A front-heavy camera head pulls its tilt axis down with 54 mN m when level, 38 at 22.5 degrees up and 16 at 45, and its motor gives only 30; this part has to carry the weight and leave a small surplus everywhere. It sits round a fixed hub 8.8 mm across, inside an opening of 12.6 mm, between the post's side at 3.5 mm and the motor's collar at 14.5 mm from the post's middle. With the tilt axis as datum and the head level, it can hold on to a fixed 3 mm peg 14 mm below and 0.9 ahead, and to a 5.8 mm boss on the head, 6.5 above and 15.5 ahead; 60,000 are needed yearly.

The moment falls as the head rises, and so does a torsion spring's as it unwinds. It fits round the hub, between post and motor.

Wire of 1 mm, coiled at 5.3 mm mean radius, leaves 0.4 mm over the hub and 0.5 inside the opening. As fitted it has 6.4 turns at 1.4 mm pitch, which fill 3.9 to 13.8 mm of the width. The rate is about 0.75 mN m a degree. Wound 77 degrees at level it gives 58 mN m, then 41 and 24, a surplus of 3 to 8. Bending stress is 32 x 58 / (π x 1³) = 590 MPa, modest for hard-drawn stainless wire, which needs no plating.

Both legs are straight and leave the coil at a tangent, 14.5 and 17.5 mm long. Each ends 2.5 to 3 mm past the middle of its peg or boss.

CAD program (CadQuery, mm):

```python
"""Balance spring, drawn wound as fitted, with the head nodding 1 degree down. X up and Y ahead from the tilt axis, Z from the post's middle toward the motor."""

import math
import cadquery as cq


def polar(radius, degrees):
    return radius * math.cos(math.radians(degrees)), radius * math.sin(math.radians(degrees))


NOD = 1
LARGE = 2.9  # tapping screws
BOSS = {LARGE: 5.8}
CAN_OFFSET = 6.5
EAR_SPAN = 31
SPRING_WIRE = 1
SPRING_R = 5.3
SPRING_TURNS = 6
SPRING_PITCH = 1.4
SPRING_X = 4.4
SPRING_START = -125
SPRING_LEGS = (14.5, 17.5)
SPRING_END = NOD + math.degrees(math.atan2(EAR_SPAN / 2, CAN_OFFSET) - math.acos((SPRING_R + (SPRING_WIRE + BOSS[LARGE] + 0.05) / 2) / math.hypot(EAR_SPAN / 2, CAN_OFFSET)))
SPRING_SWEEP = 360 * SPRING_TURNS + SPRING_END - SPRING_START


def spring_path():
    """Z along the tilt axis: a leg on the post's peg, the coil, and a leg under the motor's front boss."""
    helix = cq.Wire.makeHelix(SPRING_PITCH, SPRING_PITCH * SPRING_SWEEP / 360, SPRING_R)
    coil = helix.moved(cq.Location((0, 0, SPRING_X), (0, 0, 1), SPRING_START)).Edges()[0]
    start, end = coil.startPoint(), coil.endPoint()
    return cq.Wire.assembleEdges([
        cq.Edge.makeLine(start + cq.Vector(*polar(SPRING_LEGS[0], SPRING_START - 90)), start),
        coil,
        cq.Edge.makeLine(end, end + cq.Vector(*polar(SPRING_LEGS[1], SPRING_END + 90))),
    ])


path = spring_path()
spring = (
    cq.Workplane(cq.Plane(origin=path.startPoint(), normal=path.tangentAt(0)))
    .circle(SPRING_WIRE / 2)
    .sweep(path, isFrenet=True, transition="transformed")
)

result = spring
```
